- Holds the trailing front wheel of a robotic lawn mower under a swivelling steel stem.
- Datum: the stem's axis, heights above the lawn, in mm.
- Stem: 8 diameter, from height 75 to 89, fixed in the fork; its 14 collar rests on the fork at 89.
- Wheel: 78 diameter, 41 wide over its hub, on an 8 steel pin at height 39, 28 behind the stem.
- The mower's underside is at height 92 and falls to 85 between 47 and 55 behind the stem's axis. The fork turns endlessly and must stay within 70 of the stem's axis.
- Upward load on the wheel: 150 N in a shock, half of a 10 kg mower times three.
- Mud, wet grass and grit. Yearly need: 30,000.

With 28 mm of trail, a 150 N shock puts 4.2 Nm into the stem's seat. The seat is a boss 15 mm across that grips the stem over 14 mm, where the average pressure comes to about 8 MPa. Glass-filled nylon takes this, and the seat is reamed 0.05 mm under the stem for a firm press fit.

The crown is 4 mm thick and passes 3 mm over the wheel. The boss reaches 6 mm below it, in the free space ahead of the wheel's top, so only 4 mm of the grip stands above the crown.

Two legs, also about 4 mm thick, stand about 0.5 mm clear of each hub face. They taper to 18 mm at the foot, just below the pin, leaving about 5 mm of plastic under each 8.1 mm hole.

The fork is moulded upright, and one side core forms both pin holes, which keeps them in line.

The model, in CadQuery:

```python
"""Caster fork."""

import math
import cadquery as cq

GRIP = 0.05                 # by which a steel pin is larger than its seat in plastic
CASTER_X = -322
CASTER_R = 39
STEM_X = -350
STEM_D = 8
STEM_Z = 75
FORK_TOP, FORK_BOSS_Z, FORK_Y, FORK_LEG = 85, 89, 21, 4


def tan(degrees):
    return math.tan(math.radians(degrees))


def boss(tip, root, d, draft=0.5):
    """A round boss, d across at its tip, that widens toward its root."""
    root_r = d / 2 + abs(root - tip) * tan(draft)
    return (
        cq.Workplane("XZ")
        .polyline([(0, tip), (d / 2, tip), (root_r, root), (0, root)])
        .close()
        .revolve(360, (0, 0, 0), (0, 1, 0))
    )


PIN_Y = FORK_Y + FORK_LEG
trail, crown = CASTER_X - STEM_X, FORK_TOP - 4

side = (
    cq.Workplane("XZ")
    .polyline([(-12, FORK_TOP), (trail + 12, FORK_TOP), (trail + 9, 30), (trail - 9, 30), (-11.8, crown - 3)])
    .close()
    .extrude(PIN_Y + 5, both=True)
    .faces("<Z").edges("|Y").fillet(8)
)

end = (
    cq.Workplane("YZ", origin=(-20, 0, 0))
    .polyline([
        (-PIN_Y - 0.5, FORK_TOP), (PIN_Y + 0.5, FORK_TOP),
        (PIN_Y - 0.1, 29), (FORK_Y + 0.1, 29),
        (FORK_Y - 0.4, crown), (0.4 - FORK_Y, crown),
        (-FORK_Y - 0.1, 29), (0.1 - PIN_Y, 29),
    ])
    .close()
    .extrude(80)
    .edges("|X").filter(lambda e: abs(e.Center().z - crown) < 0.1).fillet(2)
)

stem_seat = (
    cq.Workplane("XY", origin=(0, 0, STEM_Z))
    .circle((STEM_D - GRIP) / 2)
    .extrude(FORK_BOSS_Z - STEM_Z)
)

fork_bore = (
    cq.Workplane("XZ", origin=(trail, 0, CASTER_R))
    .circle((STEM_D + 0.1) / 2)
    .extrude(PIN_Y + 3, both=True)
)

result = (
    side.intersect(end)
    .union(boss(FORK_BOSS_Z, FORK_TOP - 1, 15))
    .union(boss(STEM_Z, crown + 1, 15))
    .cut(fork_bore)
    .cut(stem_seat)
)
```
